The robot's shoulders are blue balls, and styling wants a bright silver cap over the upper outer part of each. A cap is made of two pieces that meet on top, in the vertical plane through the shoulder axis. Design the front piece for the right shoulder. Turned half round about the vertical it should also serve as the back piece on the left, so we need 120,000 a year.

The ball is a body of revolution about the shoulder axis. Measured from the robot's middle, its radius is about 33 mm at 52 mm out, 39 from 66 to 74, 35.5 at 87 and 22 at 101, with soft curves between. It is a 1.6 mm shell split in the same vertical plane, and you may put openings in it. For draft, the axis of each half leans 0.7 degrees towards the other half, starting from the shoulder axis 50.6 mm out. This takes the half's axis 0.15 mm past that plane at 63 mm out, and 0.5 mm at 95. The arm leaves the ball below the axis, so stay above that. In the back half, a hole for a screw's head opens 60 mm out and 22 mm above the axis, 6.2 mm across; leave it free. Children will pick at the edges and drop the toy on its shoulder.

To serve on both shoulders, the piece must depend only on the ball's round shape and on the common vertical plane. So it is a curved plate cut from a larger copy of the ball and drawn straight forward, at right angles to that plane.

The material is ABS, which takes silver paint and glues well. The plate is about 2.1 mm thick and lies on the ball with a glue gap of 0.08 mm. It covers from about 63 to 95 mm out, and from 6 mm above the axis up to the top, clear of the arm and of the screw's hole. Large corner radii leave fewer places to pick at.

Glue alone would take every sideways knock in shear. Two 2.4 mm pegs therefore enter holes in the ball, 72 and 84 mm out. They also place the cap while the glue sets. Both point along the draw, so the mould needs no slide.

CAD program (build123d, mm):

```python
"""Right cap."""

import math
from functools import cache
from build123d import *

TAPER = 0.012
GLUE = 0.08
PEG_D, PEG_L = 2.4, 1.4  # the pegs under the trim, and how far they enter their holes, less 1
ACROSS = Plane((0, 0, 0), (-1, 0, 0), (0, 1, 0))  # its x runs out to the robot's right, its y up, and its normal to the back
FRONT = -1
ARMOUR = [(0, 50.6), (33, 51.4, 3), (40, 66, 30), (37, 87, 30), (23, 102, 18), (0, 103)]
CAP, CAP_T = [(64, 50), (63, 25, 30), (65, 6, 11), (86, 6, 11), (95, 27, 20), (95, 50)], 2.2
CAP_PEGS = [(72, 13), (84, 20)]


def inset(corners, by, axis=False):
    """The outline moved inward; with axis, an edge on x = 0 stays."""
    ring = [Vector(c[0], c[1]) for c in corners]
    turn = math.copysign(1, sum(a.cross(b).Z for a, b in zip(ring, ring[1:] + ring[:1])))
    out = []
    for k, (a, b, c) in enumerate(zip(ring[-1:] + ring, ring, ring[1:] + ring[:1])):
        u, v = (b - a).normalized(), (c - b).normalized()
        du, dv = (0 if axis and not (p.X or q.X) else by * turn for p, q in ((a, b), (b, c)))
        sine = u.cross(v).Z
        p = b + ((v * du - u * dv) / sine if abs(sine) > 1e-6 else Vector(-u.Y, u.X) * du)
        out.append((round(p.X, 12), round(p.Y, 12), *(max(r - math.copysign(1, sine * turn) * by, 0.3) for r in corners[k][2:])))
    return out


def outline(corners, at, high=0):
    """A closed wire through corners (x, y), or (x, y, radius) where one is rounded."""
    ring, runs = [Vector(c[0], c[1], high) for c in corners], []
    for corner, a, b, c in zip(corners, ring[-1:] + ring, ring, ring[1:] + ring[:1]):
        u, v = (a - b).normalized(), (c - b).normalized()
        half, r = math.radians(u.get_angle(v)) / 2, corner[2] if len(corner) > 2 else 0
        reach = min(r / math.tan(half), 0.49 * (a - b).length, 0.49 * (c - b).length)
        runs.append([b + u * reach, b + (u + v).normalized() * reach * (1 - math.sin(half)) / math.cos(half), b + v * reach] if r else [b])
    edges = []
    for run, after in zip(runs, runs[1:] + runs[:1]):
        edges += [Edge.make_three_point_arc(*run)] if len(run) > 1 else []
        edges.append(Edge.make_line(run[-1], after[0]))
    return at * Wire(edges)


def tapered(corners, at, levels):
    """A solid through the outline at each level (height, inset); its flat sides are true planes."""
    loft = Solid.make_loft([outline(inset(corners, by), at, high) for high, by in levels], ruled=True)
    return Solid(Shell([Face(face.outer_wire()) if face.geom_type == GeomType.BSPLINE and face.is_planar else face for face in loft.faces()]))


def drawn(corners, at, side, low=-1, high=60, way=1):
    """An outline carried along the draw with draft: it narrows, or with way -1 widens."""
    return tapered(corners, at, [(side * low, 0), (side * high, way * TAPER * (high - low))])


def turned(profile, origin=(0, 0, 0), axis=(0, 0, 1), seam=None):
    """A solid of revolution from corners (radius, height)."""
    seam = Vector(seam) if seam else Plane(origin, z_dir=axis).x_dir
    return Solid.revolve(Face(outline(profile, Plane(origin, seam, seam.cross(Vector(axis))))), 360, Axis(origin, axis))


def half_turned(profile, way, side, face, up=0, lean=TAPER):
    """A solid of revolution about a cross axis, for a half shell: it leans about its flat face, which so has draft."""
    return turned(profile, (0, -side * lean * face, up), (way, side * lean, 0), (way * lean, -side, 0))


def about(at, side, spot, profile):
    """A profile turned about the draw; heights count from the spot, which may lie off the parting."""
    return turned(profile, at.from_local_coords((*spot, 0)[:3]), at.z_dir * side, at.x_dir + at.y_dir * 0.6)


def stud(at, side, spot, d, z0, z1, taper=0):
    """A round boss or bore along the draw, d across at z0, that grows by taper towards z1."""
    return about(at, side, spot, [(0, z0), (d / 2, z0), (d / 2 + taper * abs(z1 - z0), z1), (0, z1)])


def depth(solid, at, side, spot):
    """How far a solid reaches from a spot along the draw."""
    line = Axis(at.from_local_coords((*spot, 0)[:3]), at.z_dir * side)
    return max((point - line.position).dot(line.direction) for point, _ in solid.find_intersection_points(line))


def plating(skin, at, side, corners, thick, under=0):
    """A plate that lies on a skin, inside an outline."""
    return (skin(side, -under - thick) & drawn(corners, at, side, 0)).cut(skin(side, -under - GLUE))


def pegs(skin, at, side, spots, under=0):
    """The pegs that locate a plate on a skin, and take its load off the glue; they end inside the plate."""
    ends = [depth(skin(side, -under), at, side, spot) for spot in spots]
    return [stud(at, side, spot, PEG_D, end - PEG_L - 1, end + 4, TAPER) & skin(side, -under - 0.7) for spot, end in zip(spots, ends)]


@cache
def ball_skin(side, wall):
    return half_turned(inset(ARMOUR, wall, True), -1, side, ARMOUR[0][1], lean=-TAPER)


@cache
def make_right_cap():
    """The front half of the right shoulder's cap, and the back half of the left one's."""
    with BuildPart() as part:
        add(plating(ball_skin, ACROSS, FRONT, CAP, CAP_T))
        add(pegs(ball_skin, ACROSS, FRONT, CAP_PEGS))
    return part.part


result = make_right_cap()
```
